At the top of a drone's folding leg this fitting joins the leg tube, 25 mm outside, to a fixed lug and houses the latch. Along the leg from the pivot: the lug's tongue is 7.8 thick with a 16 mm radius and stop faces at 16.5; the pivot is a 5 mm dowel 18 long; a 6 mm cross pin must slide from 13 to 19.4, pushed toward the pivot by a spring 6 in diameter and 11.5 long when fitted, and its 9 mm knobs stand 18.4 apart. The leg swings 72° up to level, where the arm above leaves 18.5 mm over the pivot; a hard landing on the skid, 352 along the leg from the pivot, brings 8 N m at the pivot, and 200 a year are needed for outdoor use.

The tube end is round and the pivot end is a fork, so the piece is turned from 6061 and the fork milled afterwards.

The fork is 18 wide, to pass between the knobs, with an 8 mm gap and two tines 5 by 16 with round ends. Its floor at 16.5 meets the lug's stop faces. A slot 6.05 wide lets the pin travel its 6.4 mm. Beside it each tine carries about 4 N m on a modulus of 200 mm³, so 20 MPa. The dowel's hole is 0.03 under size and holds it.

A 6.5 mm pocket down the middle ends at 27.5, where the spring has its fitted length. The round body starts at 24, because a drawn knob reaches 23.9.

The body is 28 across, inside the room under the arm. Its bore of 25.1 leaves a film for glue over 23 mm of tube. At its mouth the landing still bends with 6.8 N m, which presses about 3 MPa on the joint's ends.

The part in build123d (millimetres):

```python
"""Leg socket. Origin on the pivot, the leg toward -z."""

from build123d import *

LEAD = 0.4
BOND = 0.1
TUBE = 25
SOCKET_D, SOCKET_L, SOCKET_NECK, SOCKET_SEAT, SOCKET_EDGE = 28, 52, 24, 29, 1.5
FORK_GAP, FORK_W, FORK_R, FORK_FLOOR, DOWEL_D = 8, 18, 8, 16.5, 5
DOWEL_FIT = 0.03  # tight by this in the fork, free by this in the lug
LATCH_D, LATCH_AT, LATCH_TRAVEL, LATCH_PLAY = 6, 13, 6.4, 0.05
SPRING_FITTED = 11.5
SPRING_POCKET = (6.5, LATCH_AT + LATCH_D / 2 + SPRING_FITTED)
UP, DOWN = (Align.CENTER, Align.CENTER, Align.MIN), (Align.CENTER, Align.CENTER, Align.MAX)
CUT = Mode.SUBTRACT


def outline(points, radius=0, plane=Plane.XY):
    """A polygon with rounded corners, as a sketch."""
    area = sum(a[0] * b[1] - b[0] * a[1] for a, b in zip(points, points[1:] + points[:1]))
    with BuildSketch(plane) as sketch:
        Polygon(*(points if area > 0 else points[::-1]), align=None)
        if radius:
            fillet(sketch.vertices(), radius)
    return sketch.sketch


def half_section(*points):
    """The (radius, height) profile of a turned piece, as a sketch."""
    return outline(list(points), plane=Plane.XZ)


LATCH_SLOT = LATCH_D + LATCH_PLAY

r, bore = SOCKET_D / 2, (TUBE + BOND) / 2
with BuildPart() as socket:
    revolve(half_section((0, -SOCKET_NECK), (r - SOCKET_EDGE, -SOCKET_NECK), (r, -SOCKET_NECK - SOCKET_EDGE), (r, LEAD - SOCKET_L), (r - LEAD, -SOCKET_L),
                         (bore + LEAD, -SOCKET_L), (bore, LEAD - SOCKET_L), (bore, -SOCKET_SEAT), (0, -SOCKET_SEAT)), Axis.Z)
    with BuildSketch(Plane.XZ):  # fork with round ends
        Circle(FORK_R)
        Rectangle(2 * FORK_R, SOCKET_NECK, align=(Align.CENTER, Align.MAX))
        Circle((DOWEL_D - DOWEL_FIT) / 2, mode=CUT)
        with Locations((0, -LATCH_AT - LATCH_TRAVEL / 2)):
            SlotCenterToCenter(LATCH_TRAVEL, LATCH_SLOT, rotation=90, mode=CUT)
    extrude(amount=FORK_W / 2, both=True)
    with Locations((0, 0, -FORK_FLOOR)):
        Box(SOCKET_D, FORK_GAP, SOCKET_D, align=UP, mode=CUT)
    Cylinder(SPRING_POCKET[0] / 2, SPRING_POCKET[1], align=DOWN, mode=CUT)

result = socket.part
```
